Behind a robot's beam, an 11 mm cable conduit rolls out and back as the carriage moves. Design the shelf that it lies on.

Measure x from the machine's middle, y from its front end, z from the bench. The beam's flat rear face is at y 545, from z 311 to 395, with M3 threads 4 mm deep at x -50, 105 and 260, z 326. The conduit leaves a gland at x -59, y 560, z 352, runs to the right and turns upward in a loop of 41 mm radius. Its straight part reaches x 252 at most.

A wiring box ends at x -80. Stay left of x 300 and ahead of y 610. The conduit weighs little, but allow for a hand that presses on the rear edge with 50 N. It must not slip off behind when the carriage reverses. Indoors, visible from the rear; 500 a year.

A long shelf with one fixing face is a folded sheet. I use 3 mm 5052 aluminium, which bends well at an inner radius of 4.5 mm, and paint it.

Its top is at z 340, 6.5 mm below the conduit at the gland, so the conduit sags gently onto it. The shelf runs from x -79 to 288, past the 252 where the straight part ends. It reaches back to y 590, and the last 15 mm rise by 5 mm. That lip starts 9.5 mm behind the conduit and keeps it from rolling off.

The front flange hangs down against the beam to z 317 and takes the three M3 screws, where a driver reaches them from behind.

A hand's 50 N on the rear edge acts 42 mm from the flange: 2,100 N mm. If only 100 mm of length works, the modulus is 100 x 3²/6 = 150 mm³ and the stress 14 MPa, far below yield.

The part in CadQuery (millimetres):

```python
"""Ledge."""

import math
import cadquery as cq

DECK_Z = 128
COLUMN_H = 183
BEAM_Z = DECK_Z + COLUMN_H
BEAM_BACK = -80
WIRING_X = (-277, -80)
LEDGE_END = 288
LEDGE_Z = BEAM_Z + 29
LEDGE_BACK = 590
LEDGE_T = 3
Y_SCREW_Y = 465
BEAM_REAR = Y_SCREW_Y - BEAM_BACK
CLEARANCE = {3: 3.4, 4: 4.5, 5: 5.5, 6: 6.6}

LEDGE_SCREW_X = (-50, 105, 260)
LEDGE_SCREW_Z = BEAM_Z + 15

start = WIRING_X[1] + 1
bottom = LEDGE_SCREW_Z - 9
inner = 1.5 * LEDGE_T  # inner bend radius
outer = inner + LEDGE_T
lip = math.atan2(5, 15)  # slope of the raised lip

# corners of the bends, (y, z)
lip_top = (LEDGE_BACK - 15, LEDGE_Z)
lip_under = (LEDGE_BACK - 15 + LEDGE_T * math.tan(lip / 2), LEDGE_Z - LEDGE_T)
back_top = (BEAM_REAR, LEDGE_Z)
back_under = (BEAM_REAR + LEDGE_T, LEDGE_Z - LEDGE_T)

ledge = (
    cq.Workplane("YZ", origin=(start, 0, 0))
    .polyline([
        (LEDGE_BACK, LEDGE_Z + 5),
        lip_top,
        back_top,
        (BEAM_REAR, bottom),
        (BEAM_REAR + LEDGE_T, bottom),
        back_under,
        lip_under,
        (LEDGE_BACK + LEDGE_T * math.sin(lip), LEDGE_Z + 5 - LEDGE_T * math.cos(lip)),
    ])
    .close()
    .extrude(LEDGE_END - start)
)

for (y, z), radius in [(lip_top, inner), (lip_under, outer), (back_under, inner), (back_top, outer)]:
    middle = ((start + LEDGE_END) / 2, y, z)
    ledge = ledge.edges(cq.selectors.NearestToPointSelector(middle)).fillet(radius)

screw_holes = (
    cq.Workplane("XZ", origin=(0, BEAM_REAR, 0))
    .pushPoints([(x, LEDGE_SCREW_Z) for x in LEDGE_SCREW_X])
    .circle(CLEARANCE[3] / 2)
    .extrude(-LEDGE_T)
)

result = ledge.cut(screw_holes)
```
